A robot shows where it is turning by lights in the corners of its skirts. This part fills the window at the robot's front right corner and, turned half round, the one at its rear left, and spreads the light of the lamps behind it. Datum: the robot's middle on the floor; x right, y ahead.

- Skirt: 3 mm plastic wall on a 420 × 490 mm plan, its sides crowned to a radius of 4,000 mm and its ends to 1,800 mm, rounded by 74 mm at the corner.
- Window, seen from ahead: z 159 to 173; x from 78 at the bottom and 89 at the top to 198; corners rounded 1.5 mm. At the outer end the wall stops in a land 1.2 mm wide, at y 198.
- Lamps: a strip that follows the corner 11.5 mm inside the skin, with a lamp about every 7 mm.
- It must lie flush outside, show no single lamps, and not push out or in when touched or kicked.
- 8,000 a year are needed.

Single lamps must blur into one band, in a place that shoes reach. Opal polycarbonate does both: it scatters light and is hard to crack. The curved shape calls for injection moulding.

The face is 2 mm thick and follows the skirt's skin round the corner. Behind it the piece is hollow, so lamp and face are 9.5 mm apart. That is more than the 7 mm from lamp to lamp, so their cones overlap before they meet the opal.

A plug fills the window. It narrows ahead by 0.6°, so that it enters easily from behind, and its play grows from about 0.2 mm at the side to 0.7 mm in front. At the outer end the outside is not quite flush: over the skirt's land a groove stays open beside the plug, about 3 mm wide and 1 mm deep. The plug can't reach over the land, since it enters from behind; so once the piece is bonded, the groove must be filled level with the skin, with white neutral-cure silicone. A 2 mm flange lies behind the skirt's wall, 3.5 to 4 mm beyond the window above and below and about 3.3 mm at the slanted inner end. It is bonded there and stops the piece from being pulled out. Against a kick inward only the glue holds it, which is to be tested. The piece ends at y 188, so the mould opens straight along y.

The model, in CadQuery:

```python
"""Right diffuser."""

import math
import cadquery as cq

WIDTH = 420
LENGTH = 490
SIDE_R, END_R, CORNER_R = 4000, 1800, 74
WALL = 3
RIB_DRAFT = 0.6
SKIRT_Z1 = 210
LIGHT_Z, LIGHT_H, LIGHT_X0, LIGHT_X1, LIGHT_SLANT = 166, 14, 78, 198, 11
LIGHT_FLANGE, LIGHT_T, LIGHT_TIP_Y = 4, 2, 188
SPLIT_Y = 173
X, Y, Z = cq.Vector(1, 0, 0), cq.Vector(0, 1, 0), cq.Vector(0, 0, 1)
FAR = 1200


def tan(degrees):
    return math.tan(math.radians(degrees))


SIDE_CENTRE, END_CENTRE = cq.Vector(WIDTH / 2 - SIDE_R, 0, 0), cq.Vector(0, LENGTH / 2 - END_R, 0)


def corner_centre():
    """Centre of the corner arc that is tangent to the crowns of side and end."""
    a, b, between = SIDE_R - CORNER_R, END_R - CORNER_R, END_CENTRE - SIDE_CENTRE
    along = (a * a - b * b + between.Length**2) / (2 * between.Length)
    direction = between.normalized()
    return SIDE_CENTRE + direction * along + Z.cross(direction) * math.sqrt(a * a - along * along)


CORNER = corner_centre()


def plan(inset):
    """The front of the plan, with its right corner rounded, as a block of the skirt's height."""
    r = CORNER_R - inset
    side, end = (CORNER + (CORNER - centre).normalized() * r for centre in (SIDE_CENTRE, END_CENTRE))
    tip = CORNER + (X + Y).normalized() * r
    return (
        cq.Workplane("XY")
        .moveTo(-end.x, end.y)
        .threePointArc((0, LENGTH / 2 - inset), (end.x, end.y))
        .threePointArc((tip.x, tip.y), (side.x, side.y))
        .lineTo(side.x, 0)
        .lineTo(-end.x, 0)
        .close()
        .extrude(SKIRT_Z1)
    )


def light_window(grow):
    """A corner light's window, seen from ahead."""
    z0, z1 = LIGHT_Z - LIGHT_H / 2 - grow, LIGHT_Z + LIGHT_H / 2 + grow
    x0, x1, slant = LIGHT_X0 - 2 * grow, LIGHT_X1 + min(grow, 1), LIGHT_SLANT * (z1 - z0) / LIGHT_H
    return (
        cq.Sketch()
        .polygon([(x0, z0), (x1, z0), (x1, z1), (x0 + slant, z1), (x0, z0)])
        .vertices()
        .fillet(max(1.5 + grow, 0.5))
        .reset()
    )


def light_layer(grow, outer, inner):
    """The part of the skirt's corner between two depths, inside the grown light window."""
    back, front = (light_window(grow - (y - LIGHT_TIP_Y) * tan(RIB_DRAFT)) for y in (SPLIT_Y, LENGTH / 2))
    window = (
        cq.Workplane("XZ", origin=(0, SPLIT_Y, 0))
        .placeSketch(back, front.moved(cq.Location((0, 0, SPLIT_Y - LENGTH / 2))))
        .loft(ruled=True)
    )
    return plan(outer).cut(plan(inner)).intersect(window)


result = (
    light_layer(-0.1, 0, WALL + 1)
    .union(light_layer(LIGHT_FLANGE, WALL, WALL + LIGHT_T))  # flange behind the skirt
    .cut(light_layer(-2.1, LIGHT_T, 3 * WALL))
    .cut(cq.Workplane("XY").box(2 * FAR, LIGHT_TIP_Y, 2 * FAR, centered=(True, False, True)))
)
```
